A light panel in a simulator's footwell is lit by a thin LED board that hangs behind a window in a 1.5 mm steel wall. Several small supports round the window hold the board; design that support. Measured from the window's edge and the wall's back face, the board's underside lies 43.5 mm behind the wall, its edge is 3 mm inside the window, and its screw hole is 11 mm inside. The board goes in and comes out through the window, straight from the front, and is fixed from there with 3.5 mm tapping screws. It weighs little, but the cockpit shakes at up to 1.7 g. Eight supports go into each machine, 240 a year.

The support has to start behind the wall, stay out of the board's way and end beneath it. That makes a stepped strip with two right-angle bends.

The heel, 18 mm long, lies flat on the wall's back and is welded there. The upright part stands 4 mm outside the window's edge, so the board passes it with 7 mm to spare. The toe turns in under the board and reaches 20 mm into the window, which leaves 9 mm of sheet beyond the screw's centre.

A 2.7 mm hole in the toe lets the tapping screw cut its own thread, so no nut is needed in a place that no spanner reaches. I use 1.5 mm DC01, because it welds to the steel wall and is stiff enough at 24 mm width for a light board. The strip has straight edges, so both bends run its full width without relief cuts, and the same piece fits every side of the window.

The part in CadQuery (millimetres):

```python
"""Lamp foot. In the finished solid x runs along the window's edge, which lies at y = -4 with the window toward -y.
z = 0 is the wall's back face, and the foot hangs below it."""

import cadquery as cq

SKIN = 1.5  # thickness of the steel sheet, in the wall and in this foot
GLOW_DEPTH = 45
LAMP_FOOT = (24, 22, 4, 20)
TAPPING_HOLE_D = 2.7


def lamp_foot():
    """A stepped strip: its heel is welded behind the wall, and its toe carries the footwell's lamp, which goes in through the window."""
    width, heel, step, toe = LAMP_FOOT
    inner, outer = SKIN, 2 * SKIN  # radii of both bends
    heel_end, toe_end = heel - step, -step - toe
    top = SKIN - GLOW_DEPTH  # the toe's upper face

    return (
        cq.Workplane("YZ")
        .moveTo(heel_end, 0)
        .lineTo(outer, 0)
        .tangentArcPoint((0, -outer), relative=False)
        .lineTo(0, top + inner)
        .tangentArcPoint((-inner, top), relative=False)
        .lineTo(toe_end, top)
        .lineTo(toe_end, -GLOW_DEPTH)
        .lineTo(-inner, -GLOW_DEPTH)
        .tangentArcPoint((SKIN, top + inner), relative=False)
        .lineTo(SKIN, -outer)
        .tangentArcPoint((outer, -SKIN), relative=False)
        .lineTo(heel_end, -SKIN)
        .close()
        .extrude(width)
        .faces("<Z")
        .workplane(origin=(width / 2, -step - (toe / 2 + 1), -GLOW_DEPTH))
        .hole(TAPPING_HOLE_D)
    )


result = lamp_foot()
```
